This is a folding quadcopter's lower hull shell, used dry; 100,000 a year. Positions are from the middle of the four hinges, nose toward -y, heights from the ground. Four arms with 5.12 mm bores at (±44, ±57.5), undersides at 20, fold 128.8° inward from 32° fore or aft of abeam; a sprung ridge under each must click at both ends. The upper shell meets the rim at 25 and has 5.13 mm sockets on the hinge axes from 26.75 to 28.95. Screws of 1.7 mm join the shells there from above, and from below at (±30.6, ±52.4), 14.3 mm inboard. Four more, at (±14.5, -55) and (±13, 55), hold the canopy on the upper shell and are driven from below through this one. Four leads pass each hinge. A battery 33.4 wide slides in at the tail, underside at 6.8, with a 12 mm latch barb ending at y 61.2; its plug's flange, 13 x 2.2, stands at y -18. A camera 19 wide tilts 60° down on 2.8 mm pegs at y -64, height 15.4, and is held by a 1 mm silicone washer squeezed on each side. A video board screws down at (9.5, -49) and (-9.5, -34), height 11.5. Landing: 30 N upward, 28.5 mm along an arm.

The shell must be hinge, battery bay and camera mount at once, so I mould it in ABS with 1.1 mm walls and let everything open up or down.

Each arm gets a 5 mm post on a fork plate 16 mm wide and 3 mm thick. The plate is hollowed to a 1.5 mm floor, which makes the way for the four leads. The landing presses the arm's heel down behind the hinge, so four ribs, 1.4 mm thick, brace the post: three to the plate's rim and one to the inboard screw. They leave the leads' side free. Notches 0.5 mm deep with 35° flanks catch the arm's ridge at 0 and 128.8°.

The camera's pegs drop into notches open to the rim. Side guides lead the battery in from the mouth, and a 15 x 8 mm window in the floor takes its latch and lets a finger press it. Two cross walls hold the plug's flange, and two more ribs take the push of plugging in.

CAD program (build123d, mm):

```python
"""Belly."""

import functools
import math
from build123d import *

WALL = 1.1
RIB = 1.1  # at the root
DRAFT = 1
RIB_DRAFT = 0.7
SCREW_L = 6
PILOT_D = 1.45
WELL_D = 4.1
BOSS_D = 4.2
ROTOR_XY = 80
ARM_L = 42.5  # hinge to rotor
ARM_ANGLE = 32  # from abeam
HINGE_X = ROTOR_XY - ARM_L * math.cos(math.radians(ARM_ANGLE))
HINGE_Y = ROTOR_XY - ARM_L * math.sin(math.radians(ARM_ANGLE))
CORNERS = {"front left": (1, -1), "rear right": (-1, 1), "front right": (-1, -1), "rear left": (1, 1)}
BODY_W, NOSE_W, TAIL_W = 48.5, 37, 39
NOSE_Y, WAIST_FRONT_Y, WAIST_REAR_Y, TAIL_Y = -70, -30, 36, 65.5
CORNER_R = 2
BELLY_Z = 5.6
SPLIT_Z = 25
FLOOR_Z = BELLY_Z + WALL
BELLY_ROWS = [(BELLY_Z, 41, -57, 24, 37.4), (13.5, 44.5, -68, 32.5, 38.2), (19.8, 48.2, -68.8, 35.5, 38.7), (SPLIT_Z, BODY_W, -69.2, 36.2, TAIL_W)]  # z, width, nose y, nose width, tail width
CANOPY_SCREWS = [(14.5, -55), (-14.5, -55), (13, 55), (-13, 55)]
VENTS_X, VENT_W, VENT_Z = (12.4, 14.9), 1.1, 15
CHEEK_X, CHEEK_Z = 12.4, 10.5  # the chin's cheeks beside the camera
STUB_W = 16
STUB_L = 33
TRAY_Z = 16.8
TRAY_TOP_Z = 19.8
TRAY_FLOOR_Z, TRAY_RIB, TRAY_RIB_ANGLES = 18.3, 1.4, (245, 290, 335)  # the ribs brace the post on the side that has no leads
POST_D = 5
HUB_D = 7.3
POST_PILOT = 2.2
HULL_CLEAR_D = 2.1  # for the screws that join frame and belly
HINGE_SCREW_Z = 29.95
SEAT_Z = 26.75  # a collar of the frame reaches into the arm as far as this, and the detent keeps the hub up against it
STUB_SCREW, STUB_SCREW_Z, STUB_BOSS_Z = (-14, -2.8), 22.6, 23.9
NOTCH_DEPTH = 0.5
NOTCH_FLANK = 35
NOTCH_LAND = 0.5
POD_D = 29.4
FOLD = round(90 + ARM_ANGLE + math.degrees(math.asin((HINGE_X - (BODY_W + POD_D) / 2) / ARM_L)), 1)  # the pods then lie on the hull, one behind the other
CAMERA_Y = -64
CAMERA_Z = 15.4
PEG_D = 3
NICHE_W, NICHE_Y, NICHE_WALL = 20.5, -55.5, 1.3
VIDEO_Y = -41.5
VIDEO_Z = 11.5
VIDEO_SCREWS = [(9.5, -7.5), (-9.5, 7.5)]
PACK_FRONT_Y = -15.4
PACK_RIM_Z = 19
BAY_W = 33.8
GUIDE_TOP_Z = 8.9
GUIDE_MERGE_Y = 48
LATCH_W = 12
LATCH_Y = 61.2
LATCH_PLAY = 0.5
LATCH_WINDOW = 8
POWER_W = 10
POWER_H = 5
POWER_L = 6
POWER_FLANGE = 2.2
POWER_WALL = 1.5
POWER_Y = PACK_FRONT_Y - POWER_WALL - POWER_FLANGE / 2
POWER_Z = PACK_RIM_Z - POWER_H / 2
CUT = Mode.SUBTRACT
HANDS = [-sx * sy for sx, sy in CORNERS.values()]  # 1: folds anticlockwise and carries a clockwise propeller
HEADINGS = [math.degrees(math.atan2(sy * (ROTOR_XY - HINGE_Y), sx * (ROTOR_XY - HINGE_X))) for sx, sy in CORNERS.values()]
ARMS = [Location((sx * HINGE_X, sy * HINGE_Y, 0), (0, 0, heading)) for (sx, sy), heading in zip(CORNERS.values(), HEADINGS)]


def lean(height, draft=DRAFT):
    return height * math.tan(math.radians(draft))


def extrude_drafted(sketch, z0, z1, draft=DRAFT, mode=Mode.ADD):
    """Extrudes a sketch from z0, up or down, narrowing toward z1."""
    prisms = [Solid.extrude_taper(face if face.normal_at().Z > 0 else -face, (0, 0, abs(z1 - z0)), draft) for face in sketch.faces()]
    add([Pos(Z=z0) * (prism if prism.center().Z * (z1 - z0) > 0 else prism.mirror(Plane.XY)) for prism in prisms], mode=mode)


def boss(d, z0, z1, draft=RIB_DRAFT, mode=Mode.ADD):
    """A round boss or cored hole, d across at z0, narrowing toward z1."""
    height, plane = abs(z1 - z0), Plane((0, 0, z0), z_dir=(0, 0, z1 - z0))
    add(Solid.make_cone(d / 2, d / 2 - lean(height, draft), height, plane) if draft else Solid.make_cylinder(d / 2, height, plane), mode=mode)


def bore(d, z0, z1, lead_in=0, draft=0):
    """A hole from its mouth at z0 to z1."""
    boss(d, z0, z1, draft, CUT)
    if lead_in:
        boss(d + 2 * lead_in, z0, z0 + math.copysign(1.5 * lead_in, z1 - z0), 45, CUT)


def pilot(z0, z1):
    """The tapered hole in which a screw forms its thread."""
    bore(PILOT_D, z0, z1, 0.25, RIB_DRAFT)


def rib(x, y, width, length, z0, z1, draft=RIB_DRAFT, mode=Mode.ADD):
    """A rib, or a notch, of that size at z0, narrowing toward z1."""
    extrude_drafted(Pos(x, y) * Face.make_rect(width, length), z0, z1, draft, mode)


def polygon(*corners):
    return Face(Wire.make_polygon(corners))


def at_corners(shape):
    """A shape in the arm's frame, at all four stubs."""
    return [arm * (shape if hand > 0 else shape.mirror(Plane.XZ)) for arm, hand in zip(ARMS, HANDS)]


def corner_points(x, y):
    return [(arm * Pos(x, y * hand)).position for arm, hand in zip(ARMS, HANDS)]


def hull_outline(inset=0, width=BODY_W, nose_y=NOSE_Y, nose_w=NOSE_W, tail_w=TAIL_W, tail_y=TAIL_Y):
    half, nose, tail = width / 2 - inset, (nose_w / 2 - inset, nose_y + inset), (tail_w / 2 - inset, tail_y - inset)
    with BuildSketch() as plan:
        with BuildLine():
            TangentArc((half, WAIST_FRONT_Y), nose, tangent=(0, -1))
            Line((half, WAIST_FRONT_Y), (half, WAIST_REAR_Y))
            TangentArc((half, WAIST_REAR_Y), tail, tangent=(0, 1))
            mirror(about=Plane.YZ)
            Line(nose, (-nose[0], nose[1]))
            Line(tail, (-tail[0], tail[1]))
        make_face()
        ends = plan.vertices().group_by(Axis.Y)
        fillet(ends[0] + ends[-1], CORNER_R - inset)
    return plan.sketch


def stub_outline(inset=0):
    with BuildSketch() as plan:
        with BuildLine():
            half = STUB_W / 2 - inset
            Polyline((0, half), (-STUB_L, half), (-STUB_L, -half), (0, -half))
            ThreePointArc((0, -half), (half, 0), (0, half))
        make_face()
    return plan.sketch


@functools.cache
def belly_form(wall=0):
    """The belly's outside, or with a wall the room inside it."""
    bottom, chine, *upper = BELLY_ROWS
    floor = [a + (b - a) * wall / (chine[0] - bottom[0]) for a, b in zip(bottom, chine)]
    floor[2] += 0.6 * wall  # the chin slopes, and the sides lean
    rows = [floor, (chine[0] + 0.4 * wall, *chine[1:]), *upper]
    with BuildPart() as form:
        loft([Pos(Z=z) * hull_outline(1.15 * wall, *plan, TAIL_Y - lean(SPLIT_Z - z)) for z, *plan in rows], ruled=True)
    return form.part


@functools.cache
def camera_niche(wall=0):
    with BuildPart() as niche:
        spread = lean(SPLIT_Z - BELLY_Z, RIB_DRAFT) / 2
        rib(0, NICHE_Y - 10, NICHE_W + 2 * (wall + spread), 20 + 2 * wall, BELLY_Z - 1, SPLIT_Z + 1)
    return niche.part


@functools.cache
def tray_hollow():
    """The wire way in a lower fork plate; the detent's track stays standing round it."""
    half = STUB_W / 2 - WALL
    with BuildSketch() as plan:
        with BuildLine():
            track_end = (half * math.cos(math.radians(FOLD + 18)), half * math.sin(math.radians(FOLD + 18)))
            Polyline(track_end, (-STUB_W / 2, track_end[1]), (-STUB_W / 2, half), (-STUB_L - 1, half), (-STUB_L - 1, -half), (0, -half))
            ThreePointArc((0, -half), (half, 0), track_end)
        make_face()
    with BuildPart() as hollow:
        extrude(Pos(Z=TRAY_FLOOR_Z) * plan.sketch, TRAY_TOP_Z - TRAY_Z, dir=(0, 0, 1))
    return hollow.part


@functools.cache
def belly_openings():
    """All that is open to the belly's rim: stubs, battery bay, pegs, camera cable and vents."""
    with BuildPart() as stub_way:
        extrude_drafted(stub_outline(-0.15), SPLIT_Z + 1, TRAY_TOP_Z)
    with BuildPart() as openings:
        add(at_corners(stub_way.part))
        rib(0, TAIL_Y - 3, BAY_W + 2 * lean(SPLIT_Z + 1 - FLOOR_Z, RIB_DRAFT), 8.5, SPLIT_Z + 1, FLOOR_Z)
        rib(0, NICHE_Y + 0.5, 7, 3.6, SPLIT_Z + 1, CAMERA_Z - 2)
        for side in (1, -1):
            with BuildSketch(Plane.YZ.offset(side * (NICHE_W / 2 + 0.6))):
                with BuildLine():
                    flare = PEG_D / 2 + lean(SPLIT_Z + 1 - CAMERA_Z, RIB_DRAFT)
                    Polyline((CAMERA_Y - PEG_D / 2, CAMERA_Z), (CAMERA_Y - flare, SPLIT_Z + 1), (CAMERA_Y + flare, SPLIT_Z + 1), (CAMERA_Y + PEG_D / 2, CAMERA_Z))
                    ThreePointArc((CAMERA_Y + PEG_D / 2, CAMERA_Z), (CAMERA_Y, CAMERA_Z - PEG_D / 2), (CAMERA_Y - PEG_D / 2, CAMERA_Z))
                make_face()
            extrude(amount=1.2, both=True)
            for x in VENTS_X:
                rib(side * x, NOSE_Y + 1.8, VENT_W + 0.2, 4, SPLIT_Z + 1, VENT_Z)
    return openings.part


def detent_profile(tip_z, z):
    """The ridge of a detent, or its notch."""
    half = NOTCH_LAND / 2 + (z - tip_z) / math.tan(math.radians(NOTCH_FLANK))
    return polygon((-NOTCH_LAND / 2, tip_z), (NOTCH_LAND / 2, tip_z), (half, z), (-half, z))


@functools.cache
def make_belly():
    with BuildPart() as tray:
        extrude_drafted(stub_outline(), TRAY_TOP_Z, TRAY_Z)
        chamfer(tray.edges().group_by(Axis.Z)[0].sort_by(Axis.X)[1:], 0.7)
    with BuildPart() as notches:
        for angle in (0, FOLD):
            with BuildSketch(Plane.YZ.rotated((0, 0, angle)).offset(HUB_D / 2 + 2)):
                add(detent_profile(TRAY_TOP_Z - NOTCH_DEPTH, TRAY_TOP_Z + 0.2))
            extrude(amount=3.6)
    with BuildPart() as braces:  # from the post to the fork plate's rim and to the stub's screw; the arm's heel comes down on them
        for angle, length in [(math.degrees(math.atan2(STUB_SCREW[1], STUB_SCREW[0])), -STUB_SCREW[0] - 2), *[(angle, STUB_W / 2 - WALL / 2) for angle in TRAY_RIB_ANGLES]]:
            with Locations(Rot(Z=angle)):
                rib(length / 2, 0, length, TRAY_RIB, TRAY_FLOOR_Z, TRAY_TOP_Z)
    with BuildPart() as room:
        add(belly_form(WALL))
        add(camera_niche(NICHE_WALL), mode=CUT)
    with BuildPart() as guides:  # lead the pack in from the mouth on
        for side in (1, -1):
            inner, outer = side * (BAY_W / 2 - 0.1), side * (BAY_W / 2 + RIB + 0.2)
            extrude_drafted(polygon((inner, PACK_FRONT_Y), (outer, PACK_FRONT_Y), (outer, GUIDE_MERGE_Y), (side * BODY_W / 2, GUIDE_MERGE_Y), (side * BODY_W / 2, TAIL_Y), (inner, TAIL_Y)), BELLY_Z, GUIDE_TOP_Z)
        add(belly_form(WALL / 2), mode=Mode.INTERSECT)
    with BuildPart() as belly:
        add(belly_form())
        add(at_corners(tray.part))
        for side in (1, -1):
            rib(side * (CHEEK_X - 1.5), CAMERA_Y - 0.4, 3, 7, BELLY_ROWS[1][0] + 0.1, CHEEK_Z)
        add(room.part, mode=CUT)
        add(guides.part)
        add(camera_niche(), mode=CUT)
        add(belly_openings(), mode=CUT)
        add(at_corners(tray_hollow()), mode=CUT)
        add(at_corners(notches.part), mode=CUT)
        add(at_corners(braces.part))
        with Locations(*corner_points(0, 0)):  # hinge posts
            post_top, point_z = SEAT_Z + POST_PILOT, SEAT_Z + POST_PILOT - 0.15
            boss(HUB_D - 0.5, TRAY_FLOOR_Z, TRAY_TOP_Z)
            boss(HUB_D + 0.4, TRAY_FLOOR_Z, TRAY_FLOOR_Z + 0.6, 45)
            boss(POST_D, TRAY_TOP_Z, point_z)
            boss(POST_D - 2 * lean(point_z - TRAY_TOP_Z, RIB_DRAFT), point_z, post_top, 45)
            pilot(post_top, HINGE_SCREW_Z - SCREW_L - 0.7)
            bore(POST_D - 2.2, TRAY_Z, HINGE_SCREW_Z - SCREW_L - 1.7, draft=DRAFT)
        with Locations(*corner_points(*STUB_SCREW)):
            boss(WELL_D + 2.5, TRAY_FLOOR_Z, STUB_BOSS_Z)
            bore(WELL_D, TRAY_Z, STUB_SCREW_Z, draft=RIB_DRAFT)
            bore(HULL_CLEAR_D, TRAY_Z, STUB_BOSS_Z)
        with Locations(*[(x, y + VIDEO_Y) for x, y in VIDEO_SCREWS]):
            boss(BOSS_D, FLOOR_Z, VIDEO_Z)
            pilot(VIDEO_Z, FLOOR_Z)
        for side in (1, -1):  # the battery plug's flange slides down between these walls
            rib(0, POWER_Y + side * (POWER_FLANGE + POWER_WALL) / 2, POWER_W + 6, POWER_WALL, FLOOR_Z, POWER_Z + 1)
            rib(side * (POWER_W / 2 + 2.7), PACK_FRONT_Y - 5.6, POWER_WALL, 11, FLOOR_Z, POWER_Z - 1)  # takes the push of plugging in
        rib(0, POWER_Y, POWER_W + 0.4, POWER_L, POWER_Z + 1, POWER_Z - POWER_H / 2, mode=CUT)
        with Locations(*CANOPY_SCREWS):  # ways for the screwdriver, which also let the air out
            bore(WELL_D, BELLY_Z - 1, BELLY_ROWS[1][0])
        with BuildSketch(Plane.XY.offset(BELLY_Z)):  # window for the battery's latch
            with Locations((0, LATCH_Y + LATCH_PLAY - LATCH_WINDOW / 2)):
                RectangleRounded(LATCH_W + 3, LATCH_WINDOW, 1)
        extrude(amount=WALL, mode=CUT)
    return belly.part


result = make_belly()
```
